- Two of these plates, 20 mm apart, guide the rollers of a clamp's toggle and hold its shaft bearings. 3,000 a year.
- Datum: x from the piston rod's axis, y from the cylinder's flange face.
- A hardened roller, 22 mm across and 6 mm wide, runs in each plate, its centre on x = 0 from y = 84.1 to 148.4. The plate must stop it there.
- Roller thrust at y = 148.4: 2.4 kN toward −x at each clamping, 12.1 kN at most; up to 0.87 kN on the end stop.
- A bearing cartridge of 32.03 mm is pressed in at (31, 115).
- Posts of 10 mm locate at (±25, 9.5) and pass at (25, 51.5), (−22.5, 139.5), (52.5, 146), (52.5, 105).
- Pins: 8.01 mm at (−20, 51.5) and (53.5, 120), 8 mm at (−24, 114). Bracket fixings, 8 mm, pass at (25 or −20, 29 or 74); a 6 mm gauge at (31, 148).
- Links slide across the inner face. Greased; 1 million cycles.

Rolling contact sets the material. A 2.4 kN thrust on about 5.4 mm of track gives 1,220 MPa, too much to repeat a million times on soft plate. Wear steel of 450 HB comes already hard, so no heat treatment follows to warp the plate. At 12.1 kN the pressure is about 2,700 MPa, which may mark the track and has to be tested.

The blank is laser-cut and ground to 6 mm, the roller's width. Slot, bearing bore and locating holes are finished in one holding, because their distances set how far the toggle passes centre.

The slot is 22.08 mm wide: the track lies at x = −11, with 0.08 mm free opposite. Its end at y = 159.4 stops the roller. Corners of 6 mm radius stay clear of the 22 mm roller, which meets the end at its middle. The slot's edges are broken by 0.3 mm so that the links ride over them.

CAD program (FreeCAD, mm):

```python
"""Guide plate."""

import math
import FreeCAD as App
import Part
from FreeCAD import Vector

EDGE_BREAK = 0.3
SHAFT_X, SHAFT_Y = 31, 115
CRANK = 33
LINK_CENTRES = SHAFT_X  # the links stand square to the rod when the arm is closed
OVER_CENTRE = 0.4  # the rod end runs this far past dead centre and locks
ROLLER_D = 22
ROLLER_PLAY = 0.08
NECK_W = 68
HEAD_FRONT, HEAD_UNDER, HEAD_END = 63.5, 92, 164
GUIDE_T = 6
BACK = -NECK_W / 2
HEAD_CORNERS = [(-BACK, HEAD_UNDER, 10), (HEAD_FRONT, HEAD_UNDER, 10), (HEAD_FRONT, 152, 9), (45, HEAD_END, 35), (-18.5, HEAD_END, 7), (BACK, 138, 30)]
MOUNT_X, MOUNT_Y, MOUNT_PITCH = 25, 29, 45  # the clamp's side mount, on a 45 mm square: its two M8 screws and two 8 mm dowels pass through this plate with play
DOWEL_D = 8
MOUNT_CLEAR = 8.5
DOWEL_SEAT = 7.98
MOUNT_TAPPED = [(MOUNT_X, MOUNT_Y), (MOUNT_X - MOUNT_PITCH, MOUNT_Y + MOUNT_PITCH)]
MOUNT_DOWELS = [(MOUNT_X - MOUNT_PITCH, MOUNT_Y), (MOUNT_X, MOUNT_Y + MOUNT_PITCH)]
TONGUE_POSTS = [(-MOUNT_X, 9.5), (MOUNT_X, 9.5)]
NECK_POST = (MOUNT_X, MOUNT_Y + MOUNT_PITCH / 2)
HEAD_POSTS = [(-22.5, 139.5), (52.5, 146), (52.5, 105)]
POST_D = 10
POST_HOLE = 10.2
POST_FIT = POST_D + 0.03  # reamed here and in the cylinder's flange, so that these two posts dowel the cylinder to the head
STACK_DOWEL = (MOUNT_X - MOUNT_PITCH, MOUNT_Y + MOUNT_PITCH / 2)
SPRING_PIN = (-24, 114)
GAUGE_HOLE = (SHAFT_X, SHAFT_Y + CRANK)  # over the lever's pin when closed; it stays open here, and the plug that covers it after setting sits in the plate outside this one
GAUGE_D = 6
STOP_PIN = (SHAFT_X + 22.5, SHAFT_Y + 5)
SLOT_START, SLOT_R = 71, 6  # the rollers' track
CARTRIDGE_BORE = 32


def crank_pin(angle):
    """Where the lever's pin stands with the arm that far open."""
    return SHAFT_X - CRANK * math.sin(math.radians(angle)), SHAFT_Y + CRANK * math.cos(math.radians(angle))


def slider_pin(angle):
    """The y of the rod end's pin with the arm that far open."""
    x, y = crank_pin(angle)
    return y - math.sqrt(LINK_CENTRES**2 - x**2)


PIN_CLOSED = slider_pin(0) + OVER_CENTRE
SLOT_END = PIN_CLOSED + ROLLER_D / 2


def outline(corners):
    """A polygon of (x, y, radius) corners, counter-clockwise."""
    points = [Vector(x, y, 0) for x, y, _ in corners]
    bends = []
    for i, (x, y, radius) in enumerate(corners):
        p = points[i]
        if not radius:
            bends.append((p, None, p))
            continue
        to_last = (points[i - 1] - p).normalize()
        to_next = (points[(i + 1) % len(points)] - p).normalize()
        half = to_last.getAngle(to_next) / 2
        reach = radius / math.tan(half)
        middle = (to_last + to_next).normalize() * (radius / math.sin(half) - radius)
        bends.append((p + to_last * reach, p + middle, p + to_next * reach))

    edges = []
    for i, (start, middle, end) in enumerate(bends):
        if middle is not None:
            edges.append(Part.Arc(start, middle, end).toShape())
        edges.append(Part.LineSegment(end, bends[(i + 1) % len(bends)][0]).toShape())
    return Part.Face(Part.Wire(edges))


def housing_outline():
    return outline([(BACK, 0, 0), (-BACK, 0, 0), *HEAD_CORNERS])


def guide_slot():
    """The rollers run on its back wall, the track, and its far end stops the closing stroke."""
    back, front = -ROLLER_D / 2, ROLLER_D / 2 + ROLLER_PLAY
    return outline([(x, y, SLOT_R) for x, y in ((back, SLOT_START), (front, SLOT_START), (front, SLOT_END), (back, SLOT_END))])


def drill(shape, places, d):
    """Holes of diameter d right through the plate."""
    return shape.cut([Part.makeCylinder(d / 2, GUIDE_T + 2, Vector(x, y, -1)) for x, y in places])


plate = housing_outline().extrude(Vector(0, 0, GUIDE_T))
plate = plate.cut(guide_slot().extrude(Vector(0, 0, GUIDE_T)))
for places, d in ((TONGUE_POSTS, POST_FIT), ([STACK_DOWEL, STOP_PIN], DOWEL_SEAT), ([SPRING_PIN], DOWEL_D), ([(SHAFT_X, SHAFT_Y)], CARTRIDGE_BORE)):
    plate = drill(plate, places, d)

flats = [f for f in plate.Faces if abs(f.normalAt(0, 0).z) > 0.9]
plate = plate.makeChamfer(EDGE_BREAK, [e for f in flats for w in f.Wires if not w.isSame(f.OuterWire) for e in w.Edges])

for places, d in (([NECK_POST, *HEAD_POSTS], POST_HOLE), ([*MOUNT_TAPPED, *MOUNT_DOWELS], MOUNT_CLEAR), ([GAUGE_HOLE], GAUGE_D)):
    plate = drill(plate, places, d)

result = plate
Part.show(result)
```
